Three places in a toy robot's gearbox each need a double gear that turns freely on a 1.0 mm steel pin, 600,000 a year in total. Its large end is driven by a 9-tooth pinion (module 0.4, pressure angle 20 degrees, shift +0.4) at 6.99 mm between centres, with a ratio of 26 to 9. Its small end, with nine teeth, drives either a 26-tooth wheel at 6.99 mm or a 28-tooth one at 7.45, and in one place also a 24-tooth one at 6.71; all are 1.4 to 1.5 mm wide. Two of these gears stand one behind the other in a length of 6.8 mm; the third has 3.5 mm to itself. The heaviest tooth force is 3.1 N, at stall in the last stage, and everything is greased.

The same gear in all three places means one mould, so it is sized for the last stage and runs more lightly loaded where it stands ahead of that.

It has a 26-tooth wheel 1.4 mm wide and a nine-tooth pinion 1.8 mm wide. Together they are 3.2 mm long: two take 6.4 of the 6.8 mm, and one fits 3.5. The pinion's extra width keeps most of its mate's face engaged despite end play. Over the full face, 3.1 N gives a root stress of 3.1 / (1.4 x 0.4 x 0.3) = 18 MPa with a form factor of 0.3, comfortable for acetal.

Acetal also runs on steel without a bush. The bore is 1.1 mm, a 0.1 mm running fit, and leaves 0.85 mm of wall under the pinion's roots. A chamfer leads the pin in. The moulding gate lies in a 0.35 mm deep dimple in the wheel's face, so its stub can't rub on the neighbour.

The part in CadQuery (millimetres):

```python
"""Compound gear."""

import math
import cadquery as cq

SNUG = 0.1  # play of the bore on its pin, on the diameter; the fine teeth bear no more
LEAD = 0.3  # chamfers that lead a shaft or a peg in
MODULE, PRESSURE_ANGLE, BACKLASH = 0.4, 20, 0.12
PINION_TEETH, GEAR_TEETH = 9, 26
TOOTH_FORMS = {PINION_TEETH: (0.4, 0.85, 1.4), GEAR_TEETH: (-0.3, 1, 1.25)}  # shift, addendum, dedendum
GEAR_W = 1.4
PINION_W = 1.8
GATE_R, DIMPLE_D, DIMPLE_H = 3, 1.7, 0.35  # a dimple keeps the stub of each gate under its running face
GEAR_PIN_D = 1


def polar(reach, angle):
    return reach * math.cos(math.radians(angle)), reach * math.sin(math.radians(angle))


def bore(d, length, lead=LEAD):
    """A hole with a lead-in at its lower end."""
    profile = [(0, 0), (d / 2 + lead, 0), (d / 2, lead), (d / 2, length), (0, length)]
    return cq.Workplane("XZ").polyline(profile).close().revolve(360, (0, 0), (0, 1))


def dimple(x, z=0, d=DIMPLE_D):
    """The hollow round a gate, in a face that looks down."""
    return cq.Workplane(obj=cq.Solid.makeCone(d / 2, d / 2 - DIMPLE_H / 2, DIMPLE_H, cq.Vector(x, 0, z)))


def teeth(count):
    """An involute outline, with a tooth along x."""
    pressure, (shift, addendum, dedendum) = math.radians(PRESSURE_ANGLE), TOOTH_FORMS[count]
    pitch = MODULE * count / 2
    base, tip, root = pitch * math.cos(pressure), pitch + MODULE * (addendum + shift), pitch - MODULE * (dedendum - shift)
    involute = lambda a: math.tan(a) - a
    at_base = (math.pi / 2 + 2 * shift * math.tan(pressure) - BACKLASH / MODULE / 2) / count + involute(pressure)
    half = lambda r: math.degrees(at_base - involute(math.acos(min(base / r, 1))))
    flank = (base + tip) / 2
    outline = cq.Workplane("XY")
    for k in range(count):
        middle = 360 * k / count
        spot = lambda r, way: polar(r, middle + way * half(r))
        start = spot(root, -1)
        outline = outline.lineTo(*start) if k else outline.moveTo(*start)
        outline = (
            outline.lineTo(*spot(base, -1))
            .threePointArc(spot(flank, -1), spot(tip, -1))
            .lineTo(*spot(tip, 1))
            .threePointArc(spot(flank, 1), spot(base, 1))
            .lineTo(*spot(root, 1))
        )
    return outline.close()


gear = (
    teeth(GEAR_TEETH).extrude(GEAR_W)
    .union(teeth(PINION_TEETH).extrude(GEAR_W + PINION_W))
    .cut(bore(GEAR_PIN_D + SNUG, GEAR_W + PINION_W))
    .cut(dimple(GATE_R))
)

result = gear
```
